- Moves a spindle up and down on two guide rails.
- Datum: the spindle's axis (depth behind it), the middle plane (x) and a level z = 0.
- Behind: four rail blocks, faces 67 mm back, M3 threads 3.5 deep at x ±25 and ±45, z -22.5, -7.5, 13.5 and 28.5.
- Between them: the ball nut's housing, 42 mm wide, its front 45 mm back, with M4 threads at x ±16.5, z ±8.
- In front: the spindle's clamp, its back 33 mm from the axis, with M5 screws at x ±28.5, z -15 and 21.
- A tension spring, 8.5 mm thick, runs at x 44, 31 mm back; its M3 pin is at z -15.
- Side plates at x ±49.
- Stop pads, 8 mm, meet it from below at x ±35, 62 mm back, z -30, with 1,700 N in all.
- 120 a year.

The slide is a short channel section, milled from a 6061-T6 block in two set-ups: 96 x 34 x 67 mm. That leaves 1 mm to each side plate.

A channel 44 mm wide takes the nut's housing with 1 mm each side, behind a 12 mm web. The legs beside it reach back to the rail blocks, and their lower ends meet the stop pads. Stalled, 850 N on each 8 mm pad is 17 MPa.

The outer 9 mm of the front is stepped back by 7 mm. This seats the outer M3 heads and lets the spring pass 1.75 mm in front of them. The inner M3 heads sink by the same 7 mm, so one 30 mm screw length serves all sixteen and enters the blocks by 3 mm.

The web's M4 heads are sunk too, under the clamp. The clamp's M5 threads are 12 mm deep. The piece is tumbled and anodised.

The part in CadQuery (millimetres):

```python
"""Z slide."""

import cadquery as cq

THICK = 3
AXIS_H = 30
BRACKET_L = 58
MOTOR_WALL = 8
SCREW_12 = dict(d=12, lead=4, journal=10, end=8, bearing=26, body=24, flange=40, flats=30, circle=32, length=40, screw=4)
FLANGE_T = 10
RAIL_12 = dict(w=12, h=8, waist=10, pitch=25, screw=3, sink=4.5, top=13, gap=3, block=(34.7, 27), steel=21.7, holes=(15, 20), deep=3.5)
PAD_T = 3
SPINDLE_Y = 450
X_AXIS_Y = 590
SADDLE_T = 12
LEDGE_OUT = 6
HEAD_ZS = (-79, 75)
HEAD_T = 12
HEAD_BACK = X_AXIS_Y - SPINDLE_Y - AXIS_H - SADDLE_T - LEDGE_OUT
HEAD_FACE = HEAD_BACK - HEAD_T
Z_UP = 4
Z_SHOULDER = HEAD_ZS[1] + MOTOR_WALL - BRACKET_L
Z_RAIL_X = 35
Z_BLOCKS = (-15, 21)
SLIDE_W, SLIDE_ZS, SLIDE_DEEP, SLIDE_WEB, SLIDE_CHANNEL, SLIDE_SINK, SLIDE_STEP = 96, (-30, 37), 34, 12, 44, 7, 39
SLIDE_BACK = HEAD_FACE - RAIL_12["top"]
SLIDE_FACE = SLIDE_BACK - SLIDE_DEEP
Z_HOUSING_L = SCREW_12["length"] - FLANGE_T
Z_NUT_Z = Z_SHOULDER - THICK - PAD_T - Z_UP - Z_HOUSING_L  # the nut flange's seat
Z_HOUSING_SCREWS = [(x, Z_NUT_Z + z) for x in (-16.5, 16.5) for z in (7, 23)]
SPRING_X = 44
SPRING_LOW = Z_BLOCKS[0]
CLAMP_SCREW_X = 28.5
THREADS = {3: (0.5, 3.4, 6), 4: (0.7, 4.5, 7.5), 5: (0.8, 5.5, 9.5), 6: (1, 6.6, 11), 8: (1.25, 9, 14)}


def pm(half, middle=0):
    return (middle - half, middle + half)


def grid(us, vs):
    return [(u, v) for u in us for v in vs]


def spots(part, level, points):
    """Places on the part's front at that y level; each point gives x and z."""
    return part.copyWorkplane(cq.Workplane("XZ", origin=(0, level, 0))).pushPoints(points)


def clear(places, m, sink=0):
    """Clearance holes for screws, counterbored by sink."""
    if sink:
        return places.cboreHole(THREADS[m][1], THREADS[m][2], sink)
    return places.hole(THREADS[m][1])


def tap(places, m, depth):
    """Blind threads; the core hole runs three pitches deeper."""
    return places.cboreHole(m - THREADS[m][0], m, depth, depth + 3 * THREADS[m][0])


def block_holes(rail, along, across):
    """The tapped holes of guide blocks at these places, as (along, across)."""
    return [p for a in along for c in across for p in grid(pm(rail["holes"][0] / 2, a), pm(rail["holes"][1] / 2, c))]


def swapped(points):
    return [(v, u) for u, v in points]


Z_BLOCK_HOLES = swapped(block_holes(RAIL_12, Z_BLOCKS, pm(Z_RAIL_X)))
CLAMP_HOLES = grid(pm(CLAMP_SCREW_X), Z_BLOCKS)

slide = (
    cq.Workplane("XY", origin=(0, 0, SLIDE_ZS[0]))
    .polyline([
        (0, SLIDE_FACE),
        (SLIDE_STEP, SLIDE_FACE),
        (SLIDE_STEP, SLIDE_FACE + SLIDE_SINK),
        (SLIDE_W / 2, SLIDE_FACE + SLIDE_SINK),
        (SLIDE_W / 2, SLIDE_BACK),
        (SLIDE_CHANNEL / 2, SLIDE_BACK),
        (SLIDE_CHANNEL / 2, SLIDE_FACE + SLIDE_WEB),
        (0, SLIDE_FACE + SLIDE_WEB),
    ])
    .mirrorY()
    .extrude(SLIDE_ZS[1] - SLIDE_ZS[0])
)
slide = clear(spots(slide, SLIDE_FACE, [p for p in Z_BLOCK_HOLES if abs(p[0]) < Z_RAIL_X]), 3, SLIDE_SINK)
slide = clear(spots(slide, SLIDE_FACE, [p for p in Z_BLOCK_HOLES if abs(p[0]) > Z_RAIL_X]), 3)
slide = clear(spots(slide, SLIDE_FACE, Z_HOUSING_SCREWS), 4, 4.5)
slide = tap(spots(slide, SLIDE_FACE, CLAMP_HOLES), 5, 12)
slide = tap(spots(slide, SLIDE_FACE + SLIDE_SINK, [(SPRING_X, SPRING_LOW)]), 3, 7)

result = slide
```
